- Body panel for the left side of a glazing machine. It keeps rain and hands off batteries and electrics, and serves as mudguard for the front wheel.
- Datum: x rearward from the front axle, z up from the floor, y out from the machine's middle.
- Fixing points (x, z; y at the outer skin): 470, 186 and 834, 186 on a sill at y 275; a post at 60, 507, y 330; a post at 1,190, 515, y 243. M6 threads.
- The top edge rests on pegs at x 330 and 800, and meets a deck that reaches y 55.
- Front tyre: radius 203, from y 235 to 400; the body moves 100 mm to each side over it.
- Rear tyres: radius 203, on an axle at x 1,205 that steers 90° each way about the machine's middle; they stay within 298 mm of that point.
- A stabiliser beam, 60 mm square, crosses under the hem at x 395, z 205; its hinge ears reach from x 353 to 437 and up to z 243.
- A lift actuator passes up through the top: y 69 to 119, sweeping x 520 to 676.
- Must come off quickly for service. Sun, frost, knocks.
- 120 a year.

At 120 a year an injection mould this large can't pay, and hand-laid glass fibre takes hours for each cover. I vacuum-form it from 5 mm ASA, which stands sunlight without paint. The wall is about 3.1 mm after drawing.

The sheet is drawn sideways off the machine, so the mudguard narrows outward and lets go of the mould. Creases along the flank and a raised bonnet panel stiffen the large faces, and the hollow corners are rounded so that the sheet doesn't thin to nothing there.

Everything open is routed afterwards: the seam 57 mm from the middle, the wheel arch of 232 mm radius, the hem, and the actuator's slot. That slot runs from x 510 to 700 and out to y 124, which leaves 5 mm beside the tube. Alone it would stand open before or behind the tube, up to 130 by 67 mm, and let in rain and a hand. So I ask the lift actuator's designer for an apron on the tube, of 4 mm rubber under a 3 mm aluminium plate, 340 mm long and from y 56 to 140, that slides over the slot with it. Nothing carries its inner edge, so rubber alone would give way to a hand. The tube, 46 by 50 mm, passes through it up to 22° askew, so the opening is 54 mm square in the rubber and 62 in the plate. Where the tube leans most, that leaves about 1 mm and 4 mm on each side, so that the apron sinks back by its own weight: from one end of the sweep to the other, the cover climbs about 25 mm along the tube. A rubber collar 8 mm thick, clipped round the tube with its top at z 650, keeps the apron from dropping onto the electrics while the cover is off. Two 8 mm holes on the sill give their M6 screws 1 mm of play all round, since a formed shell varies and grows in the sun. Between the two end posts that would be too little: over 1,130 mm and 40 °C the ASA grows 4.3 mm (0.095 mm per metre and degree) and the steel 0.5, so 3.8 mm would meet 2 mm of play, and the shell would bow or crack at a screw. So the holes at x 60 and x 1,190 are slots, 8 mm high and 12 mm long, which take 6 mm between them.

The model, in CadQuery:

```python
"""Left cover. Here y points to the machine's right, so the finished cover lies at negative y."""

import math
import cadquery as cq

COVER_T, COVER_SEAM, SILL_Y = 3.1, 57, 275  # the wall is what is left of a 5 mm sheet
COVER_ROWS = [  # x, height at the seam, shoulder, crease, lower crease, root of the sill, top of the sill
    (40, 560, (150, 538), (310, 450), (308, 290), (262, 264), 236),
    (240, 615, (148, 592), (306, 498), (303, 296), (260, 268), 235),
    (440, 661, (146, 638), (294, 542), (290, 312), (254, 270), 232),
    (640, 698, (144, 676), (280, 577), (277, 372), (249, 267), 227),
    (840, 723, (142, 702), (267, 603), (265, 420), (248, 263), 221),
    (1040, 744, (140, 722), (252, 620), (252, 466), (236, 260), 216),
    (1240, 714, (140, 692), (240, 628), (240, 488), (176, 258), 214),
    (1440, 660, (140, 646), (228, 620), (228, 492), (136, 258), 214),
    (1540, 630, (140, 620), (222, 602), (222, 492), (124, 258), 214)]
BONNET_RISE, BONNET_EDGE = 9, 30  # the front panel stands proud, with a bevel down to the crease
BONNET_ENDS = [((880, 262, 614), (0.16, 0.84, 0.52)), ((1032, 140, 733), (0.42, 0.28, 0.86))]
ARCH, ARCH_R = (45, 245), 232  # centre and radius of the front wheel arch
FLARE = [(275, 330), (286, 330), (298, 330), (323, 305), (329, 285), (331, 200), (342, 10)]  # poles of its section: radius, half width
CREASE_R, COVER_EDGE_R, COVER_BLEND = 26, 16, 9
COVER_NOSE = [((-118, 57, 0), (-0.95, 0.31, 0)), ((15, 57, 570), (-0.47, 0.1, 0.88))]  # planes: a point and the normal
COVER_TAIL = [((1459, 57, 0), (0.94, 0.34, 0))]
FORM_Y, FORM_Z, FORM_NOTCH = 30, 120, (1300, 0, 395)  # where the formed shell ends in the scrap: beyond the seam, under the hem and under the tail
COVER_HEM = [(330, 250), (432, 250, 10), (446, 236, 10), (446, 152), (930, 142), (976, 164), (982, 330, 190), (1130, 460, 230), (1480, 456)]
LIFT_SLOT, LIFT_SLOT_R, COVER_HOLE = (510, 700, 124), 12, 8  # x from, x to, half width
COVER_SLOT = (12, 8)  # for the screws at both ends: in the sun the shell grows more along x than the chassis
SILL_SCREWS, FLARE_SCREW, TAIL_SCREW = [(470, 186), (834, 186)], (60, 507), (1190, 515)


def outline(*points):
    """A closed sketch through the points; a third number rounds that corner."""
    sketch = cq.Sketch().polygon([cq.Vector(*p[:2]) for p in points + points[:1]])
    for x, y, radius in (p for p in points if len(p) > 2):
        sketch = sketch.vertices(cq.NearestToPointSelector((x, y, 0))).fillet(radius).reset()
    return sketch


def beside(points, gap):
    """The line that runs `gap` to the left of the given one; rounded corners stay concentric."""
    ways = [(cq.Vector(*b[:2]) - cq.Vector(*a[:2])).normalized() for a, b in zip(points, points[1:])]
    moved = []
    for p, a, b in zip(points, ways[:1] + ways, ways + ways[-1:]):
        step = cq.Vector(-a.y - b.y, a.x + b.x) * (gap / (1 + a.dot(b)))
        moved.append((p[0] + step.x, p[1] + step.y, *[r - math.copysign(1, a.cross(b).z) * gap for r in p[2:]]))
    return moved


def bspline(poles, knots):
    """The cubic spline with these poles, drawn through its points at the knots."""
    def point(t):
        k = max(i for i in range(3, len(poles)) if knots[i] <= t)
        d = list(poles[k - 3:k + 1])
        for r in (1, 2, 3):
            for j in range(3, r - 1, -1):
                i = j + k - 3
                part = (t - knots[i]) / (knots[i + 4 - r] - knots[i])
                d[j] = d[j - 1] * (1 - part) + d[j] * part
        return d[3]

    stops = [float(t) for t in sorted(set(knots))]
    tangents = [(poles[1] - poles[0]) * (3 / (stops[1] - stops[0])),
                (poles[-1] - poles[-2]) * (3 / (stops[-1] - stops[-2]))]
    return cq.Edge.makeSpline([point(t) for t in stops], tangents=tangents, parameters=stops, scale=False)


def eased(points):
    """One smooth curve along a line whose corners are rounded."""
    poles = [cq.Vector(*points[0])]
    for before, (x, y, radius), after in zip(points, points[1:], points[2:]):
        corner = cq.Vector(x, y)
        back, on = ((cq.Vector(*p[:2]) - corner).normalized() for p in (before, after))
        turn = math.pi - back.getAngle(on)
        reach = 3 * radius * math.tan(turn / 4) / math.cos(turn / 2)
        poles += [corner + back * reach, corner, corner + on * reach]
    spans = len(poles) - 2
    return bspline([*poles, cq.Vector(*points[-1])], [0] * 3 + list(range(spans + 1)) + [spans] * 3)


def block(x0, x1, y0, y1, z0, z1):
    """A box between bounds."""
    return cq.Workplane("XY").box(x1 - x0, y1 - y0, z1 - z0, centered=False).translate((x0, y0, z0))


def cover_body(inset):
    """The right cover as a solid, `inset` under its skin."""
    def section(x, line):
        line = beside(line[::-1], inset)
        skin, corner = eased(line), cq.Vector(line[-1][0], line[0][1])
        wire = cq.Wire.assembleEdges([skin, cq.Edge.makeLine(skin.endPoint(), corner), cq.Edge.makeLine(corner, skin.startPoint())])
        return wire.moved(cq.Plane.named("YZ", (x, 0, 0)).location)

    def cut_off(part, planes, radius, seen):
        """Cuts an end off, and rounds those of its edges that are seen."""
        for point, normal in planes:
            part = part.cut(cq.Workplane(cq.Plane(point, normal=normal)).workplane(offset=-inset).rect(4000, 4000).extrude(2000))
        cuts = [f for f in part.val().Faces() if f.geomType() == "PLANE"
                and any(f.normalAt().getAngle(cq.Vector(*normal)) < 0.002 for _, normal in planes)]
        rims = [e for f in cuts for e in f.Edges()]
        return part.edges().filter(
            lambda e: any(e.isSame(rim) for rim in rims) and seen(e.positionAt(0.5)) and e.BoundingBox().ymax > COVER_SEAM
        ).fillet(radius - inset)

    def blend(part, other):
        """Joins two parts and rounds the hollow crease that the union has left."""
        old = cq.Compound.makeCompound(part.edges().vals() + other.edges().vals())

        def hollow(e):
            p = e.positionAt(0.5)
            return (p.x > ARCH[0] and p.y > FORM_Y + 5 and p.z > FORM_Z + 5
                    and cq.Vertex.makeVertex(p.x, p.y, p.z).distance(old) > 0.01)

        return part.union(other).edges().filter(hollow).fillet(COVER_BLEND + inset)

    bonnet = cq.Workplane(obj=cq.Solid.makeLoft([
        section(x, [(20, top + BONNET_RISE + 3), (shoulder[0] + 3, shoulder[1] + BONNET_RISE, 150), (crease[0] - BONNET_EDGE, crease[1] + BONNET_EDGE + 3, 30), (crease[0] - 10, crease[1] - 8)])
        for x, top, shoulder, crease, *_ in COVER_ROWS[:7]]))
    bonnet = cut_off(bonnet, BONNET_ENDS, 25, lambda p: p.z > 620 and p.x < 1200)
    bonnet = bonnet.intersect(block(ARCH[0], 1600, FORM_Y, 400, FORM_Z, 800))

    plane = cq.Plane((ARCH[0], 0, ARCH[1]), (0, 0, -1), (1, 0, 0))
    wall = bspline([cq.Vector(*p) for p in beside(FLARE, -inset)], [0, 0, 0, 0, 1, 2, 3, 6, 6, 6, 6])
    start, end = wall.startPoint(), wall.endPoint()
    rest = cq.Wire.makePolygon([end, cq.Vector(0, end.y), cq.Vector(0, start.y), start])
    profile = cq.Wire.assembleEdges([wall, *rest.Edges()])
    flare = (
        cq.Workplane(plane)
        .add(profile.moved(plane.location))
        .toPending()
        .revolve(360, (0, 0, 0), (0, 1, 0))
        .intersect(block(-400, 400, FORM_Y, 400, FORM_Z, 700))
    )
    flare = cut_off(flare, COVER_NOSE, COVER_EDGE_R, lambda p: p.z > 200)

    body = cq.Workplane(obj=cq.Solid.makeLoft([
        section(x, [(20, top + 4), (*shoulder, 150), (*crease, CREASE_R), (*lower, 25), (*root, 17), (SILL_Y, sill, 20), (SILL_Y, 110)])
        for x, top, shoulder, crease, lower, root, sill in COVER_ROWS]))
    body = body.intersect(block(ARCH[0], 1600, FORM_Y, 400, FORM_Z, 800))
    notch = cq.Location(FORM_NOTCH) * cq.Location((0, 0, 0), (1, 0, 0), 6) * cq.Location((0, 0, 0), (0, 0, 1), 6)
    body = body.cut(cq.Workplane(cq.Plane(notch)).center(200, 0).rect(400, 800).extrude(-400))
    body = cut_off(body, COVER_TAIL, COVER_EDGE_R, lambda p: p.z > 440)
    body = blend(body, bonnet)
    return blend(body, flare)


def cover_scrap():
    """What is routed off the formed shell, seen from the side: both wheel arches and the hem."""
    front = ARCH[0] - 75
    top = ARCH[1] + math.sqrt(ARCH_R ** 2 - (ARCH[0] - front) ** 2)
    hem = outline((-200, -200), (-200, ARCH[1]), ARCH, (ARCH[0], COVER_HEM[0][1]), *COVER_HEM, (COVER_HEM[-1][0], -200))
    return (
        cq.Workplane("XZ").placeSketch(hem).extrude(-400)
        .union(cq.Workplane("XZ").center(*ARCH).circle(ARCH_R).extrude(-400))
        .union(cq.Workplane("XZ").polyline([(-200, 0), (front, 0), (front, top), (-200, top - 30)]).close().extrude(-400))
    )


def make_right_cover():
    return (
        cover_body(0)
        .cut(cover_body(COVER_T))
        .cut(block(-400, 1700, -100, COVER_SEAM, -100, 900))
        .cut(cover_scrap())
        .cut(block(*LIFT_SLOT[:2], 0, LIFT_SLOT[2], 600, 800).edges("|Z").fillet(LIFT_SLOT_R))
        .cut(cq.Workplane("XZ", origin=(0, 350, 0)).pushPoints(SILL_SCREWS).circle(COVER_HOLE / 2).extrude(200))
        .cut(cq.Workplane("XZ", origin=(0, 250, 0)).pushPoints([FLARE_SCREW, TAIL_SCREW]).slot2D(*COVER_SLOT).extrude(100, both=True))
    )


result = make_right_cover().mirror("XZ")
```
